Each phase of a 12 kV, 630 A switch has a pair of isolating blades that swing on a copper hinge plate, and this part holds that plate on an insulating rail and feeds it with current. Measured from the blades' axis, the rail's vertical face is 41 mm behind and spans 35 to 65 mm below, with two 9 mm holes 20 mm apart at 50 mm below; a 40 mm wide foil link with the same holes bolts on from the other side. The hinge plate is 8 mm thick and arrives level with the axis, with a tab 24 mm high and 8 mm long. In a 50 kA fault the blades push the plate sideways with 3.2 N/mm × 120 mm / 2 = 190 N at the axis, conductors may carry 3.5 A/mm², and 3,000 a year are wanted for service in SF6.

The current comes in 50 mm below the axis and has to leave level with it, so the part is a flat upright bar between the two. I laser-cut it from 8 mm ETP copper.

The hinge plate's tab goes right through a slot of 8.1 × 24.1 mm and is brazed there. The fault's 190 N acts 41 mm away, a moment of 7.8 N·m, and the walls of the slot share it with the braze. The tab ends flush with the far face. Silvering follows the brazing and gives the bolted link a clean contact.

At 44 mm wide, the bar has 352 mm² between slot and holes, or 1.8 A/mm². Even if all the current crossed the row of two 9 mm holes, 208 mm² would carry it at 3.0 A/mm², within the limit. The lower edge ends level with the rail, so the whole joint is backed, and 10 mm of copper closes the slot at the top.

CAD program (OpenSCAD, mm):

```openscad
// Hinge foot. Its origin is level with the blades' axis, in the plane of the rail's face; y points up, and z away from the rail.

$fn = 96;

SIDES = [-1, 1];
BAR_T = 8;
FOIL_HOLES = 10;
TAB = 24;
HINGE_DROP = 50;
RAIL = 30;

WIDTH = 44;
TOP = 22;
CORNER_R = 6;
HOLE_R = 4.5;

module rounded_rectangle(size, r) {
    offset(r = r)
        translate([r, r])
            square([size.x - 2 * r, size.y - 2 * r]);
}

linear_extrude(height = BAR_T)
    difference() {
        translate([-WIDTH / 2, -HINGE_DROP - RAIL / 2])
            rounded_rectangle([WIDTH, TOP + HINGE_DROP + RAIL / 2], CORNER_R);
        square([BAR_T + 0.1, TAB + 0.1], center = true);
        for (s = SIDES)
            translate([s * FOIL_HOLES, -HINGE_DROP])
                circle(r = HOLE_R);
    }
```
